Each leg of a crane-hung panel lifter ends in two upright side plates, 50 mm apart. We need the piece that closes the gap between them at the front and makes the foot a stiff box. 300 a year, outdoors.

Datum is the tilt axis. The plates' edge runs through these points (forward, up): (64, 150), (136, 88), (136, 48), (74, −5), (25, −12). Stay inside it.

A latch housing, 30 mm in diameter, crosses the gap at (100, 68). Two M8 set screws must press on it from the front, 50 degrees above and below the horizontal, midway between the plates.

A rubber bumper, 30 mm across with an M8 stud, sits at (50, −2). It faces down, tipped 6 degrees forward, and takes up to 1.6 kN when the panel swings flat.

One strip can do all three jobs if it follows the plates' edge. I cut it by laser from 5 mm S235, 50 mm wide to fill the gap, and fold it three times at an inner radius of 6 mm.

It lies 4 to 7 mm inside the plates' edge, which leaves a ledge for the fillet welds. The two sloping faces are square to the set screws, so these point straight at the housing's axis. The lowest face, 42 mm long, is tipped by 6 degrees to seat the bumper flat.

All three holes are M8 and lie on the strip's centre line. They are tapped after welding, so heat can't spoil the threads.

With both edges welded, the lowest face spans 50 mm. The bumper spreads 1.6 kN over 30 mm of it, which makes 14 N m, or about 100 MPa beside the hole. S235 is enough.

The model, in build123d:

```python
"""Latch strap. Origin on the tilt axis, at one edge of the strip: x points backward, so the brief's forward sizes are negative here, y up and z across the gap."""

import math
from build123d import *

LEAN = 6
LEG_W = 50
STRAP_T, STRAP_R, STRAP_Y, STRAP_TOP, STRAP_LOW, STRAP_SLANT = 5, 6, -132, 86, 50, 50
STRAP_LEGS = (62, 78, 42)  # upper slant, lower slant, sole
BUMPER_AT = 22
LATCH_AT = (-100, 68)


def step(point, length, degrees):
    """The point that lies a length away in a direction."""
    return (point[0] + length * math.cos(math.radians(degrees)), point[1] + length * math.sin(math.radians(degrees)))


STRAP_KNEE = step((STRAP_Y, STRAP_LOW), STRAP_LEGS[1], STRAP_SLANT - 90)
STRAP = [step((STRAP_Y, STRAP_TOP), STRAP_LEGS[0], 90 - STRAP_SLANT), (STRAP_Y, STRAP_TOP), (STRAP_Y, STRAP_LOW), STRAP_KNEE, step(STRAP_KNEE, STRAP_LEGS[2], -LEAN)]  # its outer face
STRAP_STAND = (LATCH_AT[0] - STRAP_Y) * math.cos(math.radians(STRAP_SLANT)) + (STRAP_TOP - LATCH_AT[1]) * math.sin(math.radians(STRAP_SLANT))
STRAP_HOLES = [(step(LATCH_AT, STRAP_STAND, way), way) for way in (180 - STRAP_SLANT, 180 + STRAP_SLANT)] + [(step(STRAP_KNEE, BUMPER_AT, -LEAN), 270 - LEAN)]  # place, outward direction


def outline(corners):
    """A sketch through corners (x, y) or (x, y, radius)."""
    with BuildSketch() as sketch:
        with BuildLine():
            Polyline(*[c[:2] for c in corners], close=True)
        make_face()
        for x, y, radius in (c for c in corners if len(c) == 3):
            fillet(sketch.vertices().sort_by_distance((x, y, 0))[0], radius)
    return sketch.sketch


def rod(d, start, end):
    """A cylinder from one point to another."""
    way = Vector(end) - Vector(start)
    return Solid.make_cylinder(d / 2, way.length, Plane(start, z_dir=way))


def folded(face_line, thickness, radius):
    """The section of a strip that is folded to the left along its outer face."""
    points = [Vector(*p) for p in face_line]
    lefts = [Vector(a.Y - b.Y, b.X - a.X).normalized() for a, b in zip(points, points[1:])]
    shifts = [lefts[0], *((a + b) / (1 + a.dot(b)) for a, b in zip(lefts, lefts[1:])), lefts[-1]]
    inner = [p + shift * thickness for p, shift in zip(points, shifts)]
    side = lambda line, r: [(p.X, p.Y, r) if 0 < k < len(line) - 1 else (p.X, p.Y) for k, p in enumerate(line)]
    return outline(side(points, radius + thickness) + side(inner, radius)[::-1])


with BuildPart() as strap:
    extrude(folded(STRAP, STRAP_T, STRAP_R), amount=LEG_W, dir=(0, 0, 1))
    for at, way in STRAP_HOLES:
        add(rod(8, (*step(at, 1, way), LEG_W / 2), (*step(at, -STRAP_T - 1, way), LEG_W / 2)), mode=Mode.SUBTRACT)

result = strap.part
```
